- The lower half of a clamp that fixes an antenna mast on a drone's arm, a round tube 25 mm across.
- Datum: the tube's axis. The mast's foot sits on top of the tube, 32 mm long, and its flat underside lies 0.5 mm above the axis.
- The foot has two 3.4 mm holes, 17.5 mm each side of the axis, with captive M3 nuts above.
- Nothing may turn or slide on the tube. The tallest mast puts about 0.2 N m on it when shaken sideways at 3 g.
- Propeller blades sweep below: stay within 30 mm of the axis, screws included.
- The tube's surface must not be scratched.
- Outdoors, 0 to 40 °C, spray and vibration; 180 a year.

Nylon is kind to the tube's surface, and powder printing makes this small half shell without a tool. PA12 also stands spray.

The seat is 25 mm, the tube's own size, with 2.5 mm of wall around it and the foot's full 32 mm of length to grip. The top faces stop 0.5 mm below the axis. Together with the foot that leaves a 1 mm gap, so the screws squeeze the tube before the halves can meet. To hold 0.2 N m, the grip needs 0.2 / 0.0125 = 16 N of friction, which two M3 screws give easily.

The ears are 5 mm thick and 14 mm wide, and reach 22 mm to each side, which leaves 2.8 mm of nylon outside each screw hole. The shell's lowest point is 15 mm under the axis, well clear of the blades.

The part in CadQuery (millimetres):

```python
"""Saddle cap."""

import cadquery as cq

CLEAR = {2.5: 2.9, 3: 3.4, 4: 4.5, 5: 5.5, 6: 6.6}  # clearance holes
ARM_D = 25
SADDLE_D = 30
SADDLE_L = 32
SADDLE_EAR = (14, 44, 5)
SADDLE_SCREW_Y = 17.5

SADDLE_SCREWS = [(0, SADDLE_SCREW_Y), (0, -SADDLE_SCREW_Y)]
SADDLE_EAR_Z = 0.5 + SADDLE_EAR[2]

ears = (
    cq.Workplane("XY", origin=(0, 0, -SADDLE_EAR_Z))
    .rect(SADDLE_EAR[0], SADDLE_EAR[1])
    .extrude(SADDLE_EAR_Z)
    .edges("|Z")
    .fillet(4)
)
top = cq.Workplane("XY", origin=(0, 0, -0.5)).rect(60, 60).extrude(20.5)
arm = cq.Workplane("YZ").circle(ARM_D / 2).extrude(SADDLE_L, both=True)

result = (
    cq.Workplane("YZ")
    .circle(SADDLE_D / 2)
    .extrude(SADDLE_L / 2, both=True)
    .union(ears)
    .cut(top)
    .cut(arm)
    .copyWorkplane(cq.Workplane("XY"))
    .pushPoints(SADDLE_SCREWS)
    .circle(CLEAR[3] / 2)
    .cutThruAll()
)
```
